We need an upright for the two rear corners of a gas range's cupboard. It stiffens the joint between back and side, and helps to carry the top.

Datum: the rivet line on the back panel's inner face, at half the post's height. The side panel's inner face is 30.2 mm outboard of that line. The floor's rear step and the cupboard roof are 217 mm below and above. The back panel, and the side panel's edge behind it, have holes for 4 mm rivets on the line, 152 mm above and below the datum. The step is 23 mm deep, and the post must stay on it.

Allow 500 N downwards for each corner. Pots knock against it and it is wiped wet. Quantity: 2,000 a year, two for each range.

Two corners of opposite hand would normally need two parts. I avoid that by making the post symmetrical about half height: turned end for end, it fits the other corner.

It is a Z-shaped fold in 0.8 mm stainless 430, 434 mm long. One 20 mm flange lies on the back panel and takes the rivets through 4.2 mm holes. The web comes forward 20 mm, which keeps the post on the step. The second flange runs outboard and stops 0.5 mm short of the side panel, so it cannot force the panel outwards. Its two folds stiffen the thin sheets along their joint and cover the corner.

The section is about 46 mm², so 500 N makes 11 MPa. Cutting and two folds are all it needs.

CAD program (CadQuery, mm):

```python
"""Rear post."""

import cadquery as cq

WIDTH = 1200
ROOF = 629
T = 0.8
SIDE_X = WIDTH / 2 - 2
INNER_X = SIDE_X - T
STEP_Z = 195
REAR_POST = 20
RIVET_HOLE = 4.2
REAR_RIVET_X, POST_RIVETS = 567, (260, 564)

x = INNER_X - REAR_POST - REAR_RIVET_X

# The section of the folded sheet, with bends of radius T inside and 2 * T outside
post = (
    cq.Workplane("XY")
    .moveTo(x + REAR_POST - 0.5, T - REAR_POST)
    .lineTo(x + 2 * T, T - REAR_POST)
    .tangentArcPoint((x + T, 2 * T - REAR_POST), relative=False)
    .lineTo(x + T, -2 * T)
    .tangentArcPoint((x - T, 0), relative=False)
    .lineTo(-9, 0)
    .lineTo(-9, -T)
    .lineTo(x - T, -T)
    .tangentArcPoint((x, -2 * T), relative=False)
    .lineTo(x, 2 * T - REAR_POST)
    .tangentArcPoint((x + 2 * T, -REAR_POST), relative=False)
    .lineTo(x + REAR_POST - 0.5, -REAR_POST)
    .close()
    .extrude((ROOF - STEP_Z) / 2, both=True)
)

# Rivet holes
post = (
    post.copyWorkplane(cq.Workplane("XZ"))
    .rarray(1, POST_RIVETS[1] - POST_RIVETS[0], 1, 2)
    .circle(RIVET_HOLE / 2)
    .cutThruAll()
)

result = post
```
